Between a patient's legs, a tilt table's leg panel is reduced to a narrow strip by two long slots. The strip needs stiffening from below. Lengths are from the panel's foot edge.

- The panel is 2 mm steel sheet, 713 long.
- The slots run from 40 to 680. The strip between them is 60 wide as far as 490, and wider beyond.
- Two frame members cross underneath, from 170 to 180 and from 675 on. Their tops are 15 below the sheet.
- Leg levers move in the slots, so nothing may stick out past the strip's edges.
- A therapist may lean on the strip with 500 N.
- One per table, 150 tables a year.

The free span is 675 - 180 = 495, so 500 N in its middle gives 62 N m. At the strip's overhanging foot end, 130 beyond the first member, it gives 65 N m. The bare strip, 60 x 2, has a section modulus of 40 mm³ and would see about 1,600 MPa: it would fold.

I weld a box tube of 30 x 15 x 2 under it. Its height of 15 just fills the gap to the two frame members, so the rib rests on both and needs no packing. The tube alone sees about 90 MPa and sags between 1 and 2 mm. A width of 30 leaves 15 of sheet on each side for the stitch welds, well inside the slots' edges.

It starts 20 from the panel's foot edge, before the slots begin, and runs to the head edge. The whole weakened length is backed.

S235 tube is sawn square at both ends, with no holes, and coated together with the panel.

The part in OpenSCAD (millimetres):

```openscad
// Panel rib. y runs toward the panel's head edge, and its foot edge lies at y = -85; z = 0 is the tube's mid-height.

$fn = 96;

PANEL_U = [-85, 628];
RIB_TUBE = [30, 15, 2, 3];  // width, height, wall, radius
RIB_U = [-65, PANEL_U[1]];

module rounded_rectangle(width, height, radius) {
    offset(r = radius)
        square([width - 2 * radius, height - 2 * radius], center = true);
}

// The section of a box tube.
module box_section(section) {
    width = section[0];
    height = section[1];
    wall = section[2];
    radius = section[3];
    difference() {
        rounded_rectangle(width, height, radius);
        rounded_rectangle(width - 2 * wall, height - 2 * wall, radius - wall);
    }
}

module panel_rib() {
    translate([0, RIB_U[0], 0])
        rotate([-90, 0, 0])
            linear_extrude(height = RIB_U[1] - RIB_U[0])
                box_section(RIB_TUBE);
}

panel_rib();
```
